Whenever a probe card is carried or stored, its 1,200 fine contact tips need a guard that cannot touch them or charge them with static. The tips stand 0.35 mm proud of a flat ceramic face, 60 mm square and 1.2 mm thick, in two fields of 9.5 x 14.5 mm centred on (±10.3,0) from the face's centre. Behind the ceramic, M1.6 threads 3.5 mm deep are free at (±6.6,±26.5). Eight other screws, with 2.4 mm heads, lie on a ±26.5 mm square at its corners and mid-sides, and must come out with the guard in place so that the head can be removed protected. The guard is handled often, in a clean room; 100 a year.

Static rules out ordinary plastic, and a metal guard could mark the ceramic, so I choose dissipative polycarbonate. At 100 a year it is milled from 4 mm sheet; a mould would not pay.

A hollow of 33 x 20 mm, 1.5 mm deep, spans both fields and clears the tips by 1.15 mm. The rest of the face lies flat on the ceramic.

The outline is 38 x 60 mm. At 38 mm wide it leaves six of the eight head screws open at the sides, and two 3 mm ports at (0,±26.5) give access to the others.

Four M1.6 x 5 screws hold it. Their heads sit 2.4 mm deep, leaving 1.6 mm of plastic under them, so 2.2 mm of thread is engaged behind the ceramic. The hollow's corners have a 2.2 mm radius for the cutter, and the outer edges are broken by 0.3 mm for the hands.

The model, in OpenSCAD:

```openscad
// Tip cover, lying on its back: z = 0 is its outer face, and the face at z = 4 lies on the ceramic, centre on centre.

$fn = 96;

HEAD = 60;
SMALL_CLEAR = 1.8;
RIM = 26.5;
HEAD_SEAT_D = 3;
COVER_HOLES = [for (i = [1, -1], j = [1, -1]) [i * 6.6, j * RIM]];  // clearance holes, over the M1.6 threads behind the ceramic
COVER = [38, HEAD, 4];  // width, length, corner radius
COVER_T = 4;
COVER_ROOM = [33, 20, 2.2];  // width, length, corner radius
COVER_ROOM_H = 1.5;
COVER_SEAT_H = 2.4;
COVER_PORTS = [for (j = [1, -1]) [0, j * RIM]];  // the head can be unscrewed with its cover on
BREAK = 0.3;
eps = 0.01;

module rounded_rectangle(size) {
    r = size[2];
    offset(r = r)
        square([size[0] - 2 * r, size[1] - 2 * r], center = true);
}

// A rounded plate with its top and bottom edges chamfered.
module plate(size, h, chamfer) {
    hull() {
        linear_extrude(h)
            rounded_rectangle(size - chamfer * [2, 2, 1]);
        translate([0, 0, chamfer])
            linear_extrude(h - 2 * chamfer)
                rounded_rectangle(size);
    }
}

module drill(d, places, h) {
    for (place = places)
        translate([place[0], place[1], -eps])
            cylinder(d = d, h = h + eps);
}

difference() {
    plate(COVER, COVER_T, BREAK);

    translate([0, 0, COVER_T - COVER_ROOM_H])
        linear_extrude(COVER_ROOM_H + eps)
            rounded_rectangle(COVER_ROOM);

    // screw holes, with the head seats in the underside
    drill(SMALL_CLEAR, COVER_HOLES, COVER_T + eps);
    drill(HEAD_SEAT_D, COVER_HOLES, COVER_SEAT_H);

    drill(HEAD_SEAT_D, COVER_PORTS, COVER_T + eps);
}
```
